Outrigger jacks of a spraying machine bolt to the ends of its legs, and this part is the seat between leg and jack. The jack's flange is 10 mm thick with four 11 mm holes, 92 mm apart across and 170 mm apart in height; its axis stands 38 mm off the seat's face. From the middle of that pattern, two of the legs present the end of a tube 80 mm wide and 120 high, centred. The third presents the side of a beam 100 mm high, centred 50 mm higher, which ends 50 mm past the jack's axis. A jack can push up with the machine's full 22 kN, outdoors in mud. Make 75 a year, one design for all three places.

One flat plate suits all three legs if nothing has to pass behind it, so the screws go into threads in the plate itself. It is 12 mm S355, laser-cut and tapped M10 in four places. A 20 mm screw through the 10 mm flange enters 10 mm, and so stops short of the beam that lies behind the upper holes on the third leg.

The load is mild: 22 kN at 38 mm is 0.84 kN·m, which over 170 mm puts about 2.5 kN of pull on each of two screws, with 5.5 kN of shear on each of the four.

The plate measures 120 × 220 mm. That leaves 25 mm from the holes' centres to top and bottom and 14 to the sides, and a ledge all round the tube's end for the weld. Its corners have a 6 mm radius.

The part in CadQuery (millimetres):

```python
"""Jack pad.

x = 0 is the face that is welded to the leg, and x points out to the jack.
z is the height above the ground: the middle of the four holes is at y = 0, z = 705.
"""

import cadquery as cq

SIDES = (-1, 1)  # right, left
PAD_T = 12
PAD_W = 120
JACK_BOLTS = [(s * 46, z) for z in (620, 790) for s in SIDES]

bottom = JACK_BOLTS[0][1] - 25
top = JACK_BOLTS[-1][1] + 25

pad = (
    cq.Workplane("YZ")
    .center(0, (bottom + top) / 2)
    .rect(PAD_W, top - bottom)
    .extrude(PAD_T)
    .edges("|X")
    .fillet(6)
)

holes = cq.Workplane("YZ").pushPoints(JACK_BOLTS).circle(10 / 2).extrude(PAD_T)

result = pad.cut(holes)
```
